Two drive wheels hang outboard of a small robot's tray on stub axles, and the blocks that clamp them stand on its 3 mm aluminium floor. A part under the floor has to tie the two blocks together and take the wheels' bending moment off the sheet. The blocks are centred 85 mm either side of the centre line, the tyres 169 mm. A kerb shock lifts each wheel with 230 N. Through floor and part, each block is held by four M6 bolts, 19 ahead of and behind the axle line and 8 either side of the block's centre, and by two M5 screws on the axle line with the same 8. Two dowels from each block into the floor keep the axles in line; they end flush with the floor's underside. The floor's underside is 60 mm above ground, and 40 must stay free. The tray is 220 mm wide. Dust and splashes reach it. We need five a year.

The moment between the blocks is 230 N × (169 − 85) mm = 19 N m, constant from one to the other. A flat plate would need a lot of thickness for that. A channel open downward does it in the same 3 mm sheet as the floor: 76 mm wide, 16 deep, with a section modulus of about 400 mm³ at the flanges' edges. That gives 48 MPa, without counting on the floor.

The depth leaves 44 mm to the ground. The flanges stand outside the bolt heads, so a key reaches all of them from below. The beam is 208 mm long and stays within the tray's width.

I cut it by laser and fold it twice, in 5052-H32, then powder-coat it. The holes are 7 mm for M6 and 5.5 for M5: the beam only carries load and doesn't have to locate the axles.

The part in CadQuery (millimetres):

```python
"""Axle beam. Takes the moment of the overhung wheels off the tray's floor: under 50 MPa at 3 g.

The origin lies on the floor's underside, 60 above the ground, where the centre line crosses the axle line; y runs along the axles, z up.
"""

import cadquery as cq

SIDES = (-1, 1)
THICK = 3
CLEAR = {2: 2.2, 2.5: 2.7, 3: 3.4, 4: 4.8, 5: 5.5, 6: 7, 10: 10.5}  # M4 and M6 are coarse: they line up across bends
TRAY_HALF = 110
CLAMP_Y = 85
CLAMP_BOLT_X = 19
CLAMP_BOLT_Y = 8
BEAM_WIDE, BEAM_HIGH = 76, 16

CLAMP_SCREWS = [(0, s * CLAMP_Y + y) for s in SIDES for y in (-CLAMP_BOLT_Y, CLAMP_BOLT_Y)]
CLAMP_BOLTS = [(x, y) for x in (-CLAMP_BOLT_X, CLAMP_BOLT_X) for _, y in CLAMP_SCREWS]

half = TRAY_HALF - 2 * THICK

inside = (
    cq.Workplane("XY", origin=(0, 0, -THICK))
    .box(BEAM_WIDE - 2 * THICK, 2 * half, BEAM_HIGH - THICK, centered=(True, True, False))
    .translate((0, 0, THICK - BEAM_HIGH))
    .edges("|Y and >Z")
    .fillet(THICK)
)

part = (
    cq.Workplane("XY")
    .box(BEAM_WIDE, 2 * half, BEAM_HIGH, centered=(True, True, False))
    .translate((0, 0, -BEAM_HIGH))
    .edges("|Y and >Z")
    .fillet(2 * THICK)
    .cut(inside)
    .edges("|X and <Z")
    .fillet(2)
)

result = (
    part.faces(">Z")
    .workplane(origin=(0, 0, 0))
    .pushPoints(CLAMP_SCREWS)
    .hole(CLEAR[5])
    .pushPoints(CLAMP_BOLTS)
    .hole(CLEAR[6])
)
```
